We need 8,000 small locking shoes a year. Each locks a sliding stop under a plastic cover and lets go when a button is pressed.

Take the cover's underside as z = 0. Pointed teeth hang from it, 0.62 mm high and 0.68 mm wide at the root, at 0.867 mm pitch, from 2.4 to 5 mm either side of the centre of a slot 4.4 mm wide. The underside is flat to 3.8 mm from that centre, then curves down to z = -0.22 at 5 mm; the teeth's points all reach z = -0.62. The button's stem, 3.7 mm across, comes down the slot and ends at z = 1.1 when locked. A 1.8 mm screw enters it from below; its head is 3.4 mm across and 1.5 mm high. A spring pulls the stem up with 4 N, and pressing moves it down 0.9 mm; a hard press takes it to 1.1 mm, where the button's rim lands on the stop.

In the slot, two lugs of the stop stand 7.2 mm apart along the travel and pass on a push of up to 10 N. A beam lies at z = -3.7; nothing may touch it, even with the button pressed.

The shoe has to engage fully within 0.9 mm of motion and stay shallow. I make it a moulded acetal plate, 10.4 × 7 × 1.5 mm, with its upper face at z = -0.7.

Seven teeth a side overlap the cover's by 0.54 mm, so a 0.9 mm press clears them by 0.36 mm. Fourteen roots of 1.4 × 0.68 mm share the 10 N, which is about 0.75 MPa in shear, little for acetal.

These teeth are shorter than the cover's, and end 3.8 mm from the centre, where its underside is still flat. Their tips stand at z = -0.08, but 5 mm from the centre the cover is down at -0.22, so teeth as long as the cover's would run 0.14 mm into it and hold the shoe too low.

A key 4.2 mm wide and 1.8 mm high rises into the slot to meet the stem. It fits between the lugs with 0.1 mm at each end and takes their push close to the teeth.

The screw head sinks 1.4 mm into the plate, which leaves 1.9 mm of plate and key for it to clamp. Without that recess it would strike the beam when the button is pressed. Even a recess of 0.9 mm would clear by less than 0.01 mm at 0.9 mm of press, which moulded parts can't hold, and at 1.1 mm the head would strike the beam by about 0.2 mm. At 1.4 mm deep, the head clears by 0.5 mm, and by 0.3 mm under a hard press, which must be checked on the first parts. All features face up or down, so a straight-pull mould makes it, with the teeth in the cavity.

The model, in OpenSCAD:

```openscad
// Stop shoe. Its teeth are pulled up into the racks of the cover.
// The cover's underside, z = 0 in the brief, is at z = RACK_Z here; the travel is along Y.

$fn = 96;
eps = 0.01;

CHANNELS = 8;
PITCH = 14.2;
PITCH_CLOSED = 9;
TRAVEL = (CHANNELS - 1) / 2 * (PITCH - PITCH_CLOSED);
SMALL_SCREW = 1.8;
STOP_SLOT = 4.4;
RACK_Z = 63.9;
RACK_W = 10.4;
NOTCHES = 21;
TOOTH_H = 0.7;
TOOTH_IN = STOP_SLOT / 2 + 0.2;
TOOTH_OUT = 3.8;  // further out, the cover's underside curves down into the teeth
SHOE_L = 7;
SHOE_T = 1.5;
SHOE_KEY = 1.8;
SHOE_SINK = 1.4;  // keeps the screw's head off the beam, even under a hard press
TOOTH_PITCH = TRAVEL / NOTCHES;  // 0.867 mm, the same as the cover's teeth

top = RACK_Z - TOOTH_H;

module block(x0, x1, y0, y1, z0, z1) {
    translate([x0, y0, z0])
        cube([x1 - x0, y1 - y0, z1 - z0]);
}

module tooth() {
    rotate([90, 0, 90])
        linear_extrude(TOOTH_OUT - TOOTH_IN)
            polygon([
                [-0.39, -0.1],
                [0.39, -0.1],
                [0.04, TOOTH_H - 0.08],
                [-0.04, TOOTH_H - 0.08]
            ]);
}

module teeth() {
    for (i = [-3:3], x = [TOOTH_IN, -TOOTH_OUT])
        translate([x, i * TOOTH_PITCH, top])
            tooth();
}

difference() {
    union() {
        block(-RACK_W / 2, RACK_W / 2, -SHOE_L / 2, SHOE_L / 2, top - SHOE_T, top);
        block(0.1 - STOP_SLOT / 2, STOP_SLOT / 2 - 0.1, -SHOE_L / 2, SHOE_L / 2, top - eps, top + SHOE_KEY);
        teeth();
    }
    translate([0, 0, top - SHOE_T - eps]) {
        cylinder(r = SMALL_SCREW / 2 + 0.1, h = SHOE_T + SHOE_KEY + 2 * eps);
        cylinder(r = SMALL_SCREW, h = SHOE_SINK + eps);
    }
}
```
